A display tilts on a level axis in front of a robot's column. On the left, a fixed arm must carry the bearing of its hollow axle. Datum: the axis; forward and up positive, mm.

- Bearing 17 x 26 x 5, put in from the outer face.
- Column frame: a flat face 78 behind the axis, with 3.4 holes at heights 10 and 28; M3 screws come from behind.
- The column's skin has its inner face 28 behind the axis, and an opening 50 high centred on it.
- A cover of inner radius 21.8 closes round the arm's end. Its M3 screw comes from the front at height 31, behind the skin.
- Sideways, the frame's holes and the cover's screw lie 32 from the robot's centre plane, the cover's wall 35.3 and a cable 21.
- A camera starts 43 above the axis.
- Someone leans on the display: 50 N down on this bearing.

120 a year.

The bearing seat has to be round, square to the face and in line with the drive on the far side, so I mill this arm from 6 mm of 6061 aluminium.

The seat is bored 25.99 mm for a light press on the bearing, 5 mm deep from the outer face. The last millimetre stays as a shoulder with a 23.5 mm bore, so the axle and its cable pass through.

The end is a 21.5 mm radius, which goes through the skin's opening and leaves 0.3 mm inside the cover. Behind the skin the arm rises to 38 mm, under the camera. That height gives the cover's screw its place in the front edge.

Leaning makes 50 N x 78 mm = 3.9 N m at the frame. The root is 38 mm high, so the stress is only about 3 MPa, and the upper M3 screw is pulled with some 120 N. All three edge threads are 10 mm deep.

CAD program (FreeCAD, mm):

```python
"""Idler cheek."""

import FreeCAD as App
import Part
from FreeCAD import Vector

SHELL = 3
THICK_T = 3
MAST_T = 22
MAST_Y = 56
MAST_FACE = MAST_Y + MAST_T / 2
SEAT_GRIP = 0.01  # interference of an outer ring that no cap holds
CARRIAGE_H = 16
FRONT_Y = 139
SPINE_Y = MAST_FACE + CARRIAGE_H
SPINE_FACE = SPINE_Y + THICK_T
HINGE_Y = 164
CHEEK_T = 6
CHEEK_R = 21.5
CHEEK_TOP = 38
CHEEK_BELLY = -46
CHEEK_SCREWS = (10, 28)
COVER_SCREW = 31
IDLER, IDLER_SHOULDER, CHEEK_THREAD = (17, 26, 5), 23.5, 10  # bearing 6803
UP, FORWARD, BACKWARD = Vector(0, 0, 1), Vector(1, 0, 0), Vector(-1, 0, 0)


def holes(shape, places, d, depth):
    for point, direction in places:
        shape = shape.cut(Part.makeCylinder(d / 2, depth, point, direction))
    return shape


def lead_ins(shape, places, d, size=0.4):
    for point, direction in places:
        shape = shape.cut(Part.makeCone(d / 2 + size, d / 2, size, point, direction))
    return shape


CHEEK_BACK, CHEEK_STEP = SPINE_FACE - HINGE_Y, FRONT_Y - SHELL - HINGE_Y
CHEEK_EDGE_HOLES = [(Vector(CHEEK_BACK, y, CHEEK_T / 2), FORWARD) for y in CHEEK_SCREWS] + [(Vector(CHEEK_STEP, COVER_SCREW, CHEEK_T / 2), BACKWARD)]


def cheek_plan():
    """Its x runs forward, its y up."""
    outline = Part.makePolygon([
        Vector(0, CHEEK_R, 0),
        Vector(CHEEK_STEP, CHEEK_R, 0),
        Vector(CHEEK_STEP, CHEEK_TOP, 0),
        Vector(CHEEK_BACK, CHEEK_TOP, 0),
        Vector(CHEEK_BACK, 0, 0),
        Vector(CHEEK_BELLY - CHEEK_R, 0, 0),
        Vector(CHEEK_BELLY, -CHEEK_R, 0),
        Vector(0, -CHEEK_R, 0),
    ])
    nose = Part.Arc(Vector(0, -CHEEK_R, 0), Vector(CHEEK_R, 0, 0), Vector(0, CHEEK_R, 0)).toShape()
    return Part.Face(Part.Wire(outline.Edges + [nose]))


def cheek_blank():
    cheek = cheek_plan().extrude(Vector(0, 0, CHEEK_T))
    corners = [
        e for e in cheek.Edges
        if e.BoundBox.ZLength > CHEEK_T / 2
        and CHEEK_BACK + 0.1 < e.CenterOfMass.x < -0.1
        and e.CenterOfMass.y < CHEEK_TOP - 0.1
    ]
    cheek = cheek.makeFillet(3.2, corners)
    return holes(cheek, CHEEK_EDGE_HOLES, 3, CHEEK_THREAD)


cheek = cheek_blank()
cheek = holes(cheek, [(Vector(0, 0, 0), UP)], IDLER[1] - SEAT_GRIP, IDLER[2])
cheek = holes(cheek, [(Vector(0, 0, 0), UP)], IDLER_SHOULDER, CHEEK_T)
cheek = lead_ins(cheek, [(Vector(0, 0, 0), UP)], IDLER[1])

result = cheek
Part.show(result)
```
